- Gives the palm of a prosthetic hand its grip on handles, bottles and tools.
- Datum: coupling joint plane and forearm axis; x toward the elbow, y toward the thumb, z out of the palm.
- Bed: the nylon palm shell, curved, sunk 1.26 mm below the hand's surface, down to z = -7 at the edges.
- In the bed: three open wells of 5.1 mm diameter at (-92, 25), (-88, -14) and (-67, -22), for the screws that hold the shell.
- Front edge: an arc of 124.3 mm radius about x = 15, y = 24; the shell continues 0.6 mm beyond it.
- Rear edge: meets a soft wrist cover along a curve through (-88, 36), (-82, 4.5), (-66, -3.3) and (-52.5, -19).
- Four fingertips press an object on it with up to about 50 N each; carried things tend to slide toward the fingers.
- Skin grease, soap, rain and sunlight.
- 300 a year, replaceable when worn.

What slides, slides along the hand, so the grooves run across it. Ten of them follow arcs about the same centre as the front edge, 4.3 mm apart. Each is 0.65 mm deep and about 2.8 mm wide at the surface, which leaves ribs of about 1.5 mm. They run out before the pad's side edges; those farther back end in the rear edge, against the wrist cover.

The pad is 1.55 mm thick: 1.2 mm fills the bed, and 0.35 mm stands proud so that the rubber, not the shell, touches the object. Under the grooves 0.9 mm remains.

Chloroprene rubber stands grease and weather. The pad is pressed to the palm's curve in a two-part mould that parts along its edge, and is bonded with 0.06 mm of glue, so it lies without tension and can be replaced.

Three studs on the underside, moulded in one with the pad, fill the screw wells. Without them, the well at (-92, 25) reaches the pad's rear edge, so no land is left there for glue, and water can get in; over the one at (-88, -14) a groove leaves only 0.9 mm of rubber across the 5.1 mm opening. The studs are 4.9 mm in diameter, which leaves 0.1 mm all round for glue and keeps the first one just inside the rear edge. They reach down into the wells to z = 10.6, 0.1 mm above the screw heads. Glued in round their sides, they close the wells and carry the rubber over them, and they come out with the pad when it is replaced.

CAD program (CadQuery, mm):

```python
"""Palm pad."""

import math
import cadquery as cq

FAR = 150  # length of a cut that goes right through
SIDES = (1, -1)
PALM_ROWS = [(-128, -32, 41, -21, 6, (3.5, 5), -6), (-118, -34, 42.5, -24.5, 8.5, (3.5, 4.6), -6), (-108, -35.5, 43.5, -26.5, 11, (3.5, 4), -6),
             (-95, -35.5, 43, -27.5, 14, (3.2, 3.3), -6), (-80, -34.5, 42.5, -28, 18, (2.7, 3.1), -6), (-66, -33, 42, -28.5, 21.5, (2.5, 3), -5),
             (-52, -30.5, 37, -28.5, 23.5, (2.4, 2.7), -4), (-42, -28.5, 31.5, -27.5, 24.5, (2.3, 2.2), -2), (-28, -26.5, 26.5, -26.5, 25.5, (2, 2), 0),
             (-15, -25.2, 25.2, -25.2, 25.2, (2, 2), 0), (-6.5, -25.2, 25.2, -25.2, 25.2, (2, 2), 0)]
SOFT_T = 1.2
PARTING = -7
RIB_CENTRE, PAD_R, RIB_R, RIB_PITCH, RIBS, PAD_PROUD = (15, 24), 124.3, 118.4, 4.3, 10, 0.35
FLUTE = (3.8, 1.2)
FLUTE_DEPTH = 0.65
FLUTE_RUN = (0.06, 0.94)
PALM_SCREWS = [(-92, 25), (-88, -14), (-67, -22)]
STUD_D, STUD_END = 4.9, 10.6  # the studs fill the wells over the shell's screws, and end 0.1 above the heads
PAD_EDGE = [(-86, 50), (-88, 36), (-89.5, 26), (-87.5, 14.5), (-82, 4.5), (-74, -1), (-66, -3.3), (-59, -5.5), (-54, -11), (-52.5, -19), (-52, -28), (-52, -42)]


def hoop(x, y0, y1, z0, z1, above, below, mid):
    """The outline across X at x. above, below: 2 is an ellipse, 6 nearly square; mid is the height of its widest line."""
    y, half, edges = (y0 + y1) / 2, (y1 - y0) / 2, []
    for high, power in ((z1 - mid, above), (z0 - mid, below)):
        turns = [k * math.pi / 200 for k in range(201)]
        fine = [(y + half * math.copysign(abs(math.cos(t)) ** (2 / power), math.cos(t)), mid + high * round(math.sin(t), 12) ** (2 / power)) for t in turns]
        run = [0]
        for a, b in zip(fine, fine[1:]):
            run.append(run[-1] + math.dist(a, b))
        points = [fine[0]]
        for k in range(1, 12):
            s = run[-1] * k / 12
            i = sum(r <= s for r in run) - 1
            t = (s - run[i]) / (run[i + 1] - run[i])
            points.append(tuple(a + (b - a) * t for a, b in zip(fine[i], fine[i + 1])))
        points.append(fine[-1])
        ways = [cq.Vector(0, 0, side * math.copysign(run[-1] / 12, high)) for side in SIDES]
        edges.append(cq.Edge.makeSpline([cq.Vector(x, *p) for p in points], tangents=ways, parameters=list(range(13)), scale=False))
    return cq.Wire.assembleEdges(edges)


def even(rows, count):
    """Rows at even steps, on curves that pass through the given ones and never overshoot them."""
    steps = [math.dist(a[:5], b[:5]) for a, b in zip(rows, rows[1:])]
    rates = [[(v - u) / h for u, v in zip(a, b)] for a, b, h in zip(rows, rows[1:], steps)]
    slopes = [rates[0], *([2 * p * q / (p + q) if p * q > 0 else 0 for p, q in zip(a, b)] for a, b in zip(rates, rates[1:])), rates[-1]]
    out = []
    for i in range(count):
        s, k = i * sum(steps) / (count - 1), 0
        while k < len(steps) - 1 and s > steps[k]:
            s, k = s - steps[k], k + 1
        t, h = s / steps[k], steps[k]
        out.append([(1 + 2 * t) * (1 - t) ** 2 * a + t * (1 - t) ** 2 * h * p + t * t * (3 - 2 * t) * b + t * t * (t - 1) * h * q
                    for a, b, p, q in zip(rows[k], rows[k + 1], slopes[k], slopes[k + 1])])
    return out


def body(rows, wall=0, count=20):
    """A smooth solid along X through rows (x, y0, y1, z0, z1, fullness, mid).
    With wall: the surface that far inside, which runs out past the open ends."""
    rows = [(*r[:5], *r[5], r[6]) for r in rows]
    near = [(rows[max(k - 1, 0)], rows[min(k + 1, len(rows) - 1)]) for k in range(len(rows))]
    rows = [[r[0], *(r[i] + wall * math.hypot(1, (b[i] - a[i]) / (b[0] - a[0])) * (1 if i % 2 else -1) for i in range(1, 5)), *r[5:]] for r, (a, b) in zip(rows, near)]
    rows[0][0] -= wall / 4
    rows[-1][0] += wall / 4
    return cq.Solid.makeLoft([hoop(*r) for r in even(rows, count)])


def palm_body(wall=0):
    return cq.Workplane(obj=body(PALM_ROWS, wall))


def pad_zone():
    disc = cq.Workplane("XY", origin=(*RIB_CENTRE, -FAR)).circle(PAD_R).extrude(2 * FAR)
    return (
        cq.Workplane("XY", origin=(0, 0, PARTING))
        .spline(PAD_EDGE)
        .lineTo(-FAR, PAD_EDGE[-1][1])
        .lineTo(-FAR, PAD_EDGE[0][1])
        .close()
        .extrude(40)
        .intersect(disc)
    )


def flute(skin, radius):
    """A round groove across the palm, which runs out at both edges."""
    disc = cq.Solid.makeCylinder(radius, FAR, cq.Vector(*RIB_CENTRE, -FAR / 2))
    line = cq.Workplane(obj=skin.intersect(disc)).edges("<X").val()
    (width, height), sections = FLUTE, []
    depths = [-0.3, FLUTE_DEPTH * 0.6, *[FLUTE_DEPTH] * 15, FLUTE_DEPTH * 0.6, -0.3]
    for k, depth in enumerate(depths):
        along = FLUTE_RUN[0] + (FLUTE_RUN[1] - FLUTE_RUN[0]) * k / (len(depths) - 1)
        spot = line.positionAt(along)
        out = skin.normalAt(spot).normalized()
        floor, across = spot - out * depth, out.cross(line.tangentAt(along)) * (width / 2)
        rim = [floor + out * height + across * side for side in SIDES]
        sections.append(cq.Wire.assembleEdges([
            cq.Edge.makeBezier([rim[0], floor - out * height, rim[1]]),
            cq.Edge.makeLine(rim[1], rim[0]),
        ]))
    return cq.Solid.makeLoft(sections)


def pad_body():
    """The ribbed outside of the palm pad, before it is hollowed."""
    palm = palm_body(-PAD_PROUD)
    skin = palm.faces(">Z").val()
    flutes = [flute(skin, RIB_R - k * RIB_PITCH) for k in range(RIBS)]
    pad = palm.intersect(pad_zone())
    return cq.Workplane(obj=pad.val().cut(*flutes))


# the room under the pad, less the studs
studs = cq.Workplane("XY", origin=(0, 0, STUD_END)).pushPoints(PALM_SCREWS).circle(STUD_D / 2).extrude(30)
room = palm_body(SOFT_T).cut(studs)

result = pad_body().cut(room)
```
